The camera hood of our field sprayer is a tunnel of sheet inside a welded cage, and this is the arch at each end of it. All arches share one outline, given on their middle line: flanks that lean inward by 15 degrees from two points 910 mm apart, joined by a crown of 220 mm radius. Those two points are the ends of the middle line of a level steel base tube, 16 mm round, which runs under the arch in its own plane. At each of them it is mitred to a like tube that runs along the hood, and the arch stands on these two corners. Small 3 mm steel tabs for the sheets sit along the arch's inside. It carries about 6 kg of sheet, shaken at up to 2 g, and people will lean on it. It lives outdoors. Ten a year.

An arch with tabs welded along it is simplest as one bent tube, with no joint at the crown. I take 16 x 2 mm S235, the same diameter as the base tube; a 2 mm wall takes the tab welds without burning through.

The crown turns through 150 degrees. Its radius of 220 mm is almost 14 tube diameters, so the tube bends without a mandrel and stays round. Each flank is a straight of about 936 mm, and the whole needs some 2.45 m of tube.

The ends are coped, not cut square. A square end can start no lower than 10.4 mm up the flank from the base tube's middle line: there the inner edge of the cut just touches the top of the base tube. The outer edge then stands 16 x sin 15° = 4.1 mm higher, and the round base tube falls away besides: at the side that faces out of the hood the gap is 8 x (1 + sin 15°) = 10 mm, which no weld on a 2 mm wall will bridge. So each end reaches down to 0.5 mm above the base tube's middle line, measured along the flank, and is coped to the outside of both tubes at the mitred corner. The 0.5 mm takes the thin points off the cope, and is the widest gap that is left to the weld. The cope isn't the same towards the hood as away from it, so the arch for the other end is this same piece, turned half round.

The model, in CadQuery:

```python
"""End rib, upright in the YZ plane. z counts from the hem of the sprayer's skirts, so the base tube's middle line lies at z = 148. +x looks out of the hood."""

import math
import cadquery as cq


def sin(a): return math.sin(math.radians(a))


def cos(a): return math.cos(math.radians(a))


RIB_D = 16
RIB_WALL = 2
HOOD_HALF, LEAN, CROWN_R = 455, 15, 220  # at the middle line of a rib
FRAME_TOP = 140
HOOD_Z = FRAME_TOP + RIB_D / 2
FLANK = (HOOD_HALF - CROWN_R * cos(LEAN)) / sin(LEAN)
CROWN_Z = HOOD_Z + FLANK * cos(LEAN) - CROWN_R * sin(LEAN)
END_RIB_FOOT = 0.5  # up the flank from the base tube's middle line; takes the thin points off the cope


def flank(s, side=-1):
    """The point (y, z) s up a flank, on the ribs' middle line; side -1 is the rear."""
    return (side * (HOOD_HALF - s * sin(LEAN)), HOOD_Z + s * cos(LEAN))


def base_corner(side):
    """The outside of the two base tubes that are mitred together under a foot: one runs along y, the other along x into the hood."""
    at = (0, *flank(0, side))
    reach = 4 * RIB_D
    along_y = cq.Workplane("XZ", origin=at).cylinder(reach, RIB_D / 2)
    along_x = cq.Workplane("YZ", origin=at).cylinder(reach, RIB_D / 2)
    mitre = (
        cq.Workplane("XY", origin=at)
        .polyline([(-reach, -side * reach), (reach, -side * reach), (reach, side * reach)])
        .close()
        .extrude(RIB_D, both=True)
    )
    return along_y.intersect(mitre).union(along_x.cut(mitre))


foot = END_RIB_FOOT

path = (
    cq.Workplane("YZ")
    .moveTo(*flank(foot))
    .lineTo(*flank(FLANK))
    .threePointArc((0, CROWN_Z + CROWN_R), flank(FLANK, side=1))
    .lineTo(*flank(foot, side=1))
    .wire()
)
part = (
    cq.Workplane(cq.Plane(origin=(0, *flank(foot)), xDir=(1, 0, 0), normal=(0, sin(LEAN), cos(LEAN))))
    .circle(RIB_D / 2)
    .circle(RIB_D / 2 - RIB_WALL)
    .sweep(path)
)
for side in (-1, 1):  # the copes
    part = part.cut(base_corner(side))

result = part
```
